- Pushes upright cassettes, 40.5 mm tall and 7 mm thick, 180 mm along x from a lane into a grooved tray.
- Datum: y from the slide's rail, back positive; z from the top of the plate that carries the rail.
- Fixing: the end face of a carriage, with M3 threads at y -13 and 0, z 12.7. The carriage's top is at z 15.5.
- Lane: a channel from y -40 to -32, top at z -8.5. Tray ribs end at z -40, and cassettes stand on z -50.
- A chute ends above the lane at z -1.
- The carrying plate's front edge is at y -10.
- Rubber stops on the rail's line are 8 mm high, and this part passes over one.
- Push: 27 N at stall, at a cassette's mid-height. A finger may touch it.
- One per machine, 200 a year.

The push has to reach from the carriage, round the plate's edge and down into a channel 8 mm wide. One flat profile does all of this, so I laser cut it from 3 mm stainless sheet and tumble it smooth for fingers. There is no bend to set.

The foot is 6.4 mm wide, 0.8 mm clear of each side of the lane, and ends 1 mm above the ribs. The arm behind it passes between lane and chute. That gap is 7.5 mm, so the arm is 5 mm high, with 1 mm below and 1.5 mm above. The leg stays 1.5 mm in front of the plate, and the upper part clears the stops by 0.6 mm.

The screws alone don't keep the foot clear of the lane. They have 0.2 mm of play all round and stand 13 mm apart, so the foot's end, 51.7 mm below them, can swing 0.4 / 13 x 51.7 = 1.6 mm either way. So at assembly the foot is held flat against a 0.8 mm shim on the lane's front wall while the screws are tightened.

The arm is the weakest section. At stall it sees 27 x 16.5 = 446 N mm of bending and 27 x 24.75 = 668 N mm of twist, together about 125 MPa, against a yield of some 215 MPa.

The model, in CadQuery:

```python
"""Paddle."""

import cadquery as cq

BRIDGE_Z = 112
BRIDGE_T = 5
BRIDGE_TOP = BRIDGE_Z + BRIDGE_T
CARRIAGE_H = 15.5
CARRIAGE_FRONT = -16.5
BUFFER_H = 8
PADDLE_T, PADDLE_SCREWS = 3, [(-13, 12.7), (0, 12.7)]
FEED_Y = 70
CHUTE_Z = 116
TRAY_Z = 67
GROOVE_H = 10
LANE_Y = 30
LANE_W = 8
LANE_TOP = 108.5
CLEAR = {2: 2.4, 3: 3.4, 4: 4.5, 5: 5.5}

front, rear, foot = LANE_Y + 0.8 - FEED_Y, LANE_Y + LANE_W - 0.8 - FEED_Y, TRAY_Z + GROOVE_H + 1 - BRIDGE_TOP
under, over, leg = LANE_TOP + 1 - BRIDGE_TOP, CHUTE_Z - 1.5 - BRIDGE_TOP, CARRIAGE_FRONT - 3

# corners (y, z, radius)
outline = [
    (front, foot, 1),
    (rear, foot, 1),
    (rear, under, 1),
    (leg + 8, under, 3),
    (leg + 8, BUFFER_H + 0.6, 1),
    (5, BUFFER_H + 0.6, 2),
    (5, CARRIAGE_H + 1.5, 2),
    (leg, CARRIAGE_H + 1.5, 2),
    (leg, over, 3),
    (front, over, 2),
]

part = cq.Workplane("YZ").polyline([(y, z) for y, z, _ in outline]).close().extrude(PADDLE_T)
for y, z, radius in outline:
    part = part.edges(cq.selectors.NearestToPointSelector((PADDLE_T / 2, y, z))).fillet(radius)

screws = cq.Workplane("YZ").pushPoints(PADDLE_SCREWS).circle(CLEAR[3] / 2).extrude(PADDLE_T)
result = part.cut(screws)
```
